A shaker's heated platform circles in an opening of the deck. This part rides on it and keeps spills out of the machine. 2,000 a year.

Millimetres from the middle of the block's contact face, z up.

- Orbit radius 1.5.
- Deck: z -2, with a collar round the opening, 119.4 × 93.4 outside, 116 × 90 inside, top at z 2.5.
- Heat sink: top at z -13.6, M3 threads at (±46.8, ±32.5).
- Silicone plugs, 7.2 across and 3 thick, for screw holes that open where spills collect.
- Contact plate, up to 100 °C: 98 × 60, corner radius 14, top at z 0. A 1.5 mm sealing cord lies in its edge at z -2.9, in a groove 0.8 deep.
- Block: 101 × 73, corner radius 4, underside at z 0. Its cover, 110 × 84, begins at z 10.5. Users set it down by hand, up to 3 off centre, and tip it off.
- Spills round the block must run off below the contact face, into a pipe 4 outside and 3.4 inside at (32.4, -35), top at z -2.5.

It touches parts at 100 °C and has a shape that only a mould gives cheaply, so it is injection moulded in PBT-GF30, with main walls of 2 to 2.2 mm.

Outside, a 133 × 105 mm rim hangs to z = 0. It overlaps the collar by 2.5 mm in height and still clears it by at least 2 mm at the end of the orbit. The top slopes outward at about 20° and sheds drips.

Inside is a well for the block. It leaves 0.6 mm all round at the floor and widens to 3 mm at the mouth, which guides the block in and lets it tip out.

The well's floor lies 1.5 mm below the contact face, so a spill collects beside the plate and not between plate and block. It leaves by a 3.4 mm hole, as wide as the pipe's bore. The opening for the plate has a gap of 0.35 mm, which squeezes the cord by 23 %.

Four posts reach down to the heat sink, with the screw heads sunk inside them. Their holes open 6.4 mm wide into the well's floor, so a silicone plug is pressed into each, flush with the floor and squeezed by 12 %. Without the plugs a spill would run down past the screws onto the heat sink.

The part in FreeCAD (millimetres):

```python
"""Skirt."""

import math

import FreeCAD as App
import Part
from FreeCAD import Vector

CONTACT_Z, CORE, CORE_R = 135.5, (101, 73, 29.5), 4
SHROUD_LOW = (110, 84)
SKIRT, SKIRT_R, SKIRT_RIM, SKIRT_H, SKIRT_WALL = (133, 105), 13, 6.5, 10, 2.2
PLATE = (98, 60, 10)
PLATE_R = 14
PELTIER = (40, 3.6)
PLATE_Z = CONTACT_Z - PLATE[2]
SINK_TOP = PLATE_Z - PELTIER[1]
FIN_PITCH = 7.2
SKIRT_SCREWS = [(i * 6.5 * FIN_PITCH, j * 32.5) for i in (-1, 1) for j in (-1, 1)]
WELL_Z, WELL_T, SEAL_GAP = -1.5, 3, 0.35  # floor of the skirt's well, from the contact face
WELL_PLAY, WELL_MOUTH, FLARE_Z = 0.6, 3, 4  # round the core: the flared mouth leads the block in and lets it tip out
DRAIN_AT = (4.5 * FIN_PITCH, -35)
DRAIN = (4, 0.3, 127)


def rounded(size, radius, z):
    """The outline of a rounded rectangle at z, centred on the z axis."""
    x, y = size[0] / 2 - radius, size[1] / 2 - radius
    corners = ((x, y, 0), (-x, y, 90), (-x, -y, 180), (x, -y, 270))
    arcs = [Part.makeCircle(radius, Vector(cx, cy, z), Vector(0, 0, 1), a, a + 90) for cx, cy, a in corners]
    edges = []
    for arc, following in zip(arcs, arcs[1:] + arcs[:1]):
        side = Part.makeLine(arc.valueAt(arc.LastParameter), following.valueAt(following.FirstParameter))
        edges += [arc, side]
    return Part.Wire(edges)


def turned(*profile):
    """A solid of revolution about z, from points (radius, z)."""
    points = [Vector(x, 0, z) for x, z in profile]
    face = Part.Face(Part.makePolygon(points + points[:1]))
    return face.revolve(Vector(0, 0, 0), Vector(0, 0, 1), 360)


def pad(size, radius, z, height, taper=0):
    """A rounded rectangle at z, drawn up (or down) with draft."""
    by = -abs(height) * math.tan(math.radians(taper))
    return Part.makeLoft([rounded(size, radius, z), rounded(grown(size, by), radius + by, z + height)], True, True)


def grown(size, by):
    return size[0] + 2 * by, size[1] + 2 * by


def skirt_body(inset):
    rows = (
        (0, SKIRT, SKIRT_R),
        (SKIRT_RIM - inset * 0.8, grown(SKIRT, -0.2), SKIRT_R - 0.2),
        (SKIRT_H - inset, grown(SHROUD_LOW, 1 + inset), 8 + inset),
    )
    return Part.makeLoft([rounded(grown(size, -inset), radius - inset, z) for z, size, radius in rows], True, True)


def skirt_well(wall=0, floor=0):
    rows = ((WELL_Z - floor, WELL_PLAY), (FLARE_Z, WELL_PLAY + 0.1), (SKIRT_H, WELL_MOUTH))
    return Part.makeLoft(
        [rounded(grown(CORE, play + wall), CORE_R + play + wall, z) for z, play in rows], True, True
    )


def make_skirt():
    """z = 0 is the contact face; the block's core stands in its well."""
    floor, foot, socket, r = WELL_Z, SINK_TOP - CONTACT_Z, WELL_Z - 7, DRAIN[0] / 2
    screws = [Vector(x, y, 0) for x, y in SKIRT_SCREWS]
    drain = Vector(*DRAIN_AT, 0)

    skirt = skirt_body(0)
    rim = [e for e in skirt.Edges if abs(e.CenterOfMass.z - SKIRT_RIM) < 0.1]
    skirt = skirt.makeFillet(1, rim)
    skirt = skirt.cut(skirt_body(SKIRT_WALL))
    skirt = skirt.fuse(skirt_well(2, WELL_T)).removeSplitter()

    post = turned((0, foot), (4.6, foot), (4.8, floor - 1), (0, floor - 1))
    spout = turned((0, socket), (r + 1.4, socket), (r + 1.5, floor - 1), (0, floor - 1))
    skirt = skirt.fuse([post.translated(at) for at in screws] + [spout.translated(drain)]).removeSplitter()

    bore = turned(
        (0, socket),
        (r + 0.09, socket),
        (r + 0.02, floor - 1),
        (r - DRAIN[1], floor - 1),
        (r - DRAIN[1], floor),
        (0, floor),
    )
    skirt = skirt.cut(bore.translated(drain))
    skirt = skirt.cut(skirt_well())
    skirt = skirt.cut(pad(grown(PLATE, SEAL_GAP), PLATE_R + SEAL_GAP, floor, -WELL_T))
    skirt = skirt.cut(pad(grown(PLATE, SEAL_GAP), PLATE_R + SEAL_GAP, floor - WELL_T + 0.7, -1, -35))  # lead-in for the seal

    hole = turned((0, foot), (1.7, foot), (1.7, foot + 2), (3, foot + 2), (3.2, floor), (0, floor))
    for at in screws:
        skirt = skirt.cut(hole.translated(at))
    return skirt.removeSplitter()


result = make_skirt()
Part.show(result)
```
